This is the lower of two plates that hold a quadcopter's four arms, and it also carries the electronics and a 480 g battery slung beneath; 3,000 are needed a year. From the craft's centre, x forward, it meets: arm roots on the diagonals, each lying on the plate with M2.5 threads on an 11 x 20 mm grid centred at 70 mm; 3 mm screws for nose (61, ±31.5, driven from below), tail (-83.5, ±22), side panels (31, ±61) and camera bracket (51, ±27.5); a board stack on M3, 30.5 mm square; an XT90 socket, 10.5 x 21.5 mm, at x = -80 with screws at y = ±14.5; 1/4-36 antenna jacks at (-22, 52) and (14, 52); and 20 mm straps at x = -29.5 and 33, passing at y = ±41.5. A hard landing puts 550 N in its plane at one arm. It takes 21 W from the board above and lets out cooling air and rain.

The plate has to carry in-plane force and spread heat, so I use 1.5 mm aluminium 6061-T6, laser-cut flat. Four screws share the 550 N, 138 N each, which is 138 / (2.5 x 1.5) = 37 MPa of bearing pressure.

The outline is 155 x 130 mm, with its corners cut square to the arms at 79 mm. That leaves 2.1 mm of metal outside the outermost 2.7 mm screw holes.

The nose screws come from below into a closed body, so their holes are 4.2 mm for clinch nuts. The board stack gets 3 mm holes for pressed studs. Strap slots are 21.5 x 3 mm.

Fifteen round-ended slots give about 1,530 mm² for air. Seven are at the rear and four lie between the strap slots. The last four run along the side edges, where rain collects.

The part in FreeCAD (millimetres):

```python
"""Bottom plate."""

import math
import FreeCAD as App
import Part
from FreeCAD import Vector

PLAY = 0.2  # between a moulding and its neighbour
M25_CLEAR = 2.7
M3_CLEAR = 3.4
CLINCH_HOLE = 4.2
STUD_D = 3
ARM_ANGLES = {"front right": -45, "front left": 45, "rear left": 135, "rear right": 225}
PLATE_T = 1.5
PLATE_HALF, PLATE_CORNER, PLATE_FRONT, PLATE_REAR = 65, 79, 66, -89
DIAGONAL = PLATE_CORNER * math.sqrt(2)
VENT_X, VENT_SIZE, VENT_PITCH, VENTS = -58, (18, 4), 8, 7
OUTLET_AT, OUTLET_SIZE, OUTLET_PITCH = (1, 36), (32, 5), 9
DRAIN_AT, DRAIN_SIZE, DRAIN_PITCH = (-6, 60.8), (28, 4), 32
ROOT_SCREW_R, ROOT_SCREW_PITCH = 70, (11, 20)
ROOT_WINDOW = (7.6, 7.4)
NOSE_SCREW = (61, 31.5)
TAIL_SCREW = (-83.5, 22)
PANEL_SCREW = (31, 61)
BRACKET_SCREW = (51, 27.5)
STACK = 30.5
JACKS = [(-22, 52), (14, 52)]
SMA_HOLE = 6.5
XT90_X, XT90_SIZE, XT90_SCREWS = -80, (10.5, 21.5), 29
STRAP_X = (-29.5, 33)
STRAP_Y = 40
STRAP_SLOT = (21.5, 3)


def polar(radius, angle, side=0.0):
    c, s = math.cos(math.radians(angle)), math.sin(math.radians(angle))
    return radius * c - side * s, radius * s + side * c


def both_sides(half):
    """A half outline with y > 0, closed by its mirror image."""
    return [*half, *[(x, -y) for x, y in reversed(half)]]


def pair(x, y):
    return [(x, y), (x, -y)]


def square(x, y):
    return pair(x, y) + pair(-x, y)


def rounded_polygon(points, radius):
    """A closed wire through the points, with every corner rounded."""
    points = [Vector(x, y, 0) for x, y in points]
    corners = []
    for i, p in enumerate(points):
        a = (points[i - 1] - p).normalize()
        b = (points[(i + 1) % len(points)] - p).normalize()
        half = a.getAngle(b) / 2
        setback = radius / math.tan(half)
        middle = p + (a + b).normalize() * (radius / math.sin(half) - radius)
        corners.append((p + a * setback, middle, p + b * setback))
    edges = []
    for i, (start, middle, end) in enumerate(corners):
        edges.append(Part.LineSegment(corners[i - 1][2], start).toShape())
        edges.append(Part.Arc(start, middle, end).toShape())
    return Part.Wire(edges)


def rounded_rectangle(x, y, length, width, radius):
    dx, dy = length / 2, width / 2
    return rounded_polygon([(x - dx, y - dy), (x + dx, y - dy), (x + dx, y + dy), (x - dx, y + dy)], radius)


def slot(x, y, length, width):
    """A round-ended slot along x, length measured over the ends."""
    r = width / 2
    dx = length / 2 - r
    return Part.Wire([
        Part.LineSegment(Vector(x - dx, y - r, 0), Vector(x + dx, y - r, 0)).toShape(),
        Part.Arc(Vector(x + dx, y - r, 0), Vector(x + dx + r, y, 0), Vector(x + dx, y + r, 0)).toShape(),
        Part.LineSegment(Vector(x + dx, y + r, 0), Vector(x - dx, y + r, 0)).toShape(),
        Part.Arc(Vector(x - dx, y + r, 0), Vector(x - dx - r, y, 0), Vector(x - dx, y - r, 0)).toShape(),
    ])


def circles(points, diameter):
    return [Part.Wire(Part.makeCircle(diameter / 2, Vector(x, y, 0))) for x, y in points]


ROOT_SCREWS = [polar(ROOT_SCREW_R + dr, a, dw) for a in ARM_ANGLES.values() for dr, dw in square(ROOT_SCREW_PITCH[0] / 2, ROOT_SCREW_PITCH[1] / 2)]
STACK_STUDS = square(STACK / 2, STACK / 2)
PLATE = [(PLATE_FRONT, DIAGONAL - PLATE_FRONT), (DIAGONAL - PLATE_HALF, PLATE_HALF), (PLATE_HALF - DIAGONAL, PLATE_HALF), (PLATE_REAR, DIAGONAL + PLATE_REAR)]


def plate_sketch():
    """What both plates share: the outline, and each arm's window and screw holes."""
    wires = [rounded_polygon(both_sides(PLATE), 2)]
    window = rounded_rectangle(ROOT_SCREW_R, 0, *ROOT_WINDOW, 0.8)
    wires += [window.rotated(Vector(0, 0, 0), Vector(0, 0, 1), a) for a in ARM_ANGLES.values()]
    wires += circles(ROOT_SCREWS, M25_CLEAR)
    wires += circles(pair(*NOSE_SCREW), CLINCH_HOLE)
    wires += circles(pair(*TAIL_SCREW), M3_CLEAR)
    return wires


wires = plate_sketch()
wires += circles(STACK_STUDS, STUD_D)
wires += circles(pair(*BRACKET_SCREW) + pair(*PANEL_SCREW) + pair(XT90_X, XT90_SCREWS / 2), M3_CLEAR)
wires += circles(JACKS, SMA_HOLE)
for strap_x in STRAP_X:
    for x, y in pair(strap_x, STRAP_Y + STRAP_SLOT[1] / 2):
        wires.append(rounded_rectangle(x, y, *STRAP_SLOT, 0.75))
wires.append(rounded_rectangle(XT90_X, 0, XT90_SIZE[0] + 2 * PLAY, XT90_SIZE[1] + 2 * PLAY, 1))
for i in range(VENTS):
    wires.append(slot(VENT_X, (i - (VENTS - 1) / 2) * VENT_PITCH, *VENT_SIZE))
for x, y in pair(*OUTLET_AT):
    for dy in (-OUTLET_PITCH / 2, OUTLET_PITCH / 2):
        wires.append(slot(x, y + dy, *OUTLET_SIZE))
for x, y in pair(*DRAIN_AT):
    for dx in (-DRAIN_PITCH / 2, DRAIN_PITCH / 2):
        wires.append(slot(x + dx, y, *DRAIN_SIZE))

plate = Part.makeFace(wires, "Part::FaceMakerBullseye").extrude(Vector(0, 0, PLATE_T))

result = plate
Part.show(result)
```
